This jaw is one of three, 120° apart, in a self-centring lathe chuck. It grips bars of 4 to 45 mm from outside and rings of 40 to 100 mm from inside. Radii (mm) start at the spindle axis, depths at the chuck's face.

- Slot: 20 wide, 21 deep, radius 17.5 to 62.5. Wall ribs 3 wide, 8 high, centred at depth 9. Play about 0.015; the jaw belongs to the slot marked with one dot.
- Drive spiral: widens counter-clockwise seen from the front, pitch 7, ridge 3.5, crest at depth 17.6, floor at 20.7. Inward-facing flanks have radii from 24.8, outward-facing ones up to 47.
- With the gripping end at radius 11.5, the spiral's groove centres cross the slot at 29.5, 36.5 and 43.5.
- Load: 8 kN radially, up to 16 ahead of the face, either way.
- Swing radius at most 85 on 45 mm bar.
- Chips, coolant, 4,500 rpm.
- 3,000 yearly.

Bars and rings are gripped by different faces. The nose is 4 mm wide between 120 degree bevels, so three jaws close to under 3 mm. One step could cover only about 41 mm of ring diameter over the bar stroke, so there are two, 25 and 45 mm from the axis when the nose is at 11.5 mm. Chip grooves at their feet let work seat on the raised lands.

Six teeth, 3.3 mm thick and 3 mm high, stand 7 mm apart. The outer flank has a 24 mm radius and the inner one 50 mm: rounder than the innermost turn and flatter than the outermost, so neither digs in at its ends.

Side grooves 8 mm high leave a 13 mm web and take the tipping load. The length of 51 mm gives a swing radius of 73.5 mm on 45 mm bar. The jaw is milled from 16MnCr5 bar, case hardened for wear, and ground to its slot. One dot in each groove marks it.

The part in FreeCAD (millimetres):

```python
"""Jaw 1."""

import FreeCAD as App
import Part
from FreeCAD import Vector
from math import pi, radians, sqrt, tan

EDGE = 0.4
GUIDE_PLAY = 0.015
SLOT_W = 20
RIB_Z = -9
RIB_H = 8
WEB_W = 13
DOTS, DOT_D = (58, 55, 52), 2  # one, two or three dots match each jaw to its slot
NOSE_R, NOSE_W, JAW_LENGTH, JAW_TOP, JAW_CHAMFER = 11.5, 4, 51, 20, 0.6
JAW_END, JAW_HALF = NOSE_R + JAW_LENGTH, (SLOT_W - GUIDE_PLAY) / 2
STEPS = ((25, 11.5), (45, 2.5))  # radius of each gripping step, height of the land at its foot
VEE_AT, VEE_DEPTH, LAND_END, LAND_RISE, LAND_CHAMFER = 2.4, 1, 13.5, 0.5, 0.8
VEE_HALF = VEE_DEPTH / tan(radians(30))
SERRATION_W, NOSE_SERRATION, STEP_SERRATION = 1, 0.6, 0.3
NOSE_GROOVES, STEP_GROOVES = [16 - 3.5 * i for i in range(9)], (2, 5)
PITCH = 7
SPIRAL_START = 26
ROOT_FILLET = 0.5
JAW_TEETH, TOOTH_W, TOOTH_ROOT_Z, TOOTH_TIP_Z = 6, 3.3, -17, -20
CLOSING_R, OPENING_R = 24, 50  # flanks: rounder than the innermost turn, flatter than the outermost
TOOTH_PEAK = PITCH / (2 * pi)  # the spiral touches this far beside the jaw's centre line


def tooth_places(number):
    """Each jaw's teeth stand a third of a pitch further out than those of the jaw before."""
    return [SPIRAL_START + PITCH * (i - 1.5 + (number - 1) / 3) for i in range(JAW_TEETH)]


def flank(x, radius):
    """An arc that peaks at x, with its ends beyond the jaw's sides."""
    low, high = [Vector(x - radius + sqrt(radius**2 - (y - TOOTH_PEAK)**2), y, TOOTH_TIP_Z)
                 for y in (-SLOT_W / 2 - 1, SLOT_W / 2 + 1)]
    return low, high, Part.Arc(low, Vector(x, TOOTH_PEAK, TOOTH_TIP_Z), high).toShape()


def crescent(x):
    """A jaw tooth's outline, running out beyond the jaw's sides."""
    low_out, high_out, closing = flank(x + TOOTH_W / 2, CLOSING_R)
    low_in, high_in, opening = flank(x - TOOTH_W / 2, OPENING_R)
    return Part.Face(Part.Wire([closing, Part.makeLine(high_out, high_in), opening, Part.makeLine(low_in, low_out)]))


def turned(*outline):
    """A solid of revolution about z, from (radius, z) corners."""
    points = [Vector(-r, 0, z) for r, z in outline]  # the seam lies behind the jaw
    face = Part.Face(Part.makePolygon(points + points[:1]))
    return face.revolve(Vector(0, 0, 0), Vector(0, 0, 1), 360)


def jaw_plan(z):
    """The jaw's outline with its 120 degree nose."""
    slope = tan(radians(30))
    side = [(NOSE_R, NOSE_W / 2), (NOSE_R + (JAW_HALF - NOSE_W / 2) * slope, JAW_HALF),
            (sqrt(JAW_END**2 - JAW_HALF**2), JAW_HALF)]
    points = [Vector(x, y, z) for x, y in side[::-1]] + [Vector(x, -y, z) for x, y in side]
    end = Part.Arc(points[-1], Vector(JAW_END, 0, z), points[0]).toShape()
    return Part.Face(Part.Wire(Part.makePolygon(points).Edges + [end]))


number = 1

ends = (STEPS[1][0], JAW_END)
beyond = JAW_END + 1
outline = [(0, TOOTH_ROOT_Z), (0, JAW_TOP), (STEPS[0][0], JAW_TOP)]
for (r, z), end in zip(STEPS, ends):  # each step is serrated; each tread has a chip groove and a raised land for the work
    for up in STEP_GROOVES[::-1]:
        floor, top = r - STEP_SERRATION, z + up + SERRATION_W
        outline += [(r, top), (floor, top), (floor, z + up), (r, z + up)]
    length = end - r
    tread = [(0, 0), (VEE_AT - VEE_HALF, 0), (VEE_AT, VEE_DEPTH), (VEE_AT + VEE_HALF, 0), (LAND_END, 0),
             (LAND_END + LAND_RISE, LAND_RISE), (length - JAW_CHAMFER, LAND_RISE), (length, LAND_RISE + JAW_CHAMFER)]
    outline += [(r + out, z - down) for out, down in tread]
jaw = turned(*outline[:-1], (beyond, outline[-1][1] - 1), (beyond, TOOTH_ROOT_Z))

teeth = [crescent(x).extrude(Vector(0, 0, TOOTH_ROOT_Z - TOOTH_TIP_Z)) for x in tooth_places(number)]
jaw = jaw.multiFuse(teeth).removeSplitter()
roots = [e for e in jaw.Edges if abs(e.CenterOfMass.z - TOOTH_ROOT_Z) < 1e-4 and e.Length < 2 * SLOT_W]
jaw = jaw.makeFillet(ROOT_FILLET, roots)

jaw = jaw.common(jaw_plan(-JAW_TOP - 1).extrude(Vector(0, 0, 2 * (JAW_TOP + 1)))).removeSplitter()
top_face = max(jaw.Faces, key=lambda f: f.CenterOfMass.z)
jaw = jaw.makeChamfer(JAW_CHAMFER, top_face.Edges)

grooves = []  # guide grooves
for side in (1, -1):
    groove = Part.makeBox(JAW_END + 1, SLOT_W, RIB_H,
                          Vector(0, side * (WEB_W + SLOT_W) / 2 - SLOT_W / 2, RIB_Z - RIB_H / 2))
    grooves.append(groove.makeFillet(ROOT_FILLET, [e for e in groove.Edges if e.BoundBox.XLength > JAW_END]))
jaw = jaw.cut(grooves)

jaw = jaw.cut([Part.makeCone(DOT_D / 2, 0, DOT_D / 2, Vector(x, side * WEB_W / 2, RIB_Z), Vector(0, -side, 0))
               for x in DOTS[:number] for side in (1, -1)])

# relief for the ribs' roots
jaw = jaw.cut([Part.makeBox(2 * JAW_END, 2 * EDGE, RIB_H + 2 * EDGE,
                            Vector(-JAW_END, side * JAW_HALF - EDGE, RIB_Z - RIB_H / 2 - EDGE))
               for side in (1, -1)])

jaw = jaw.cut([Part.makeBox(2 * NOSE_SERRATION, SLOT_W, SERRATION_W, Vector(NOSE_R - NOSE_SERRATION, -SLOT_W / 2, z))
               for z in NOSE_GROOVES])

chamfers = []
for r, z in STEPS:
    for y in (-JAW_HALF, JAW_HALF):
        corners = [Vector(r, y + LAND_CHAMFER, z), Vector(r, y, z + LAND_CHAMFER),
                   Vector(r, y - LAND_CHAMFER, z), Vector(r, y, z - LAND_CHAMFER)]
        diamond = Part.Face(Part.makePolygon(corners + corners[:1]))
        chamfers.append(diamond.extrude(Vector(JAW_LENGTH, 0, 0)))
jaw = jaw.cut(chamfers)

result = jaw.removeSplitter()
Part.show(result)
```
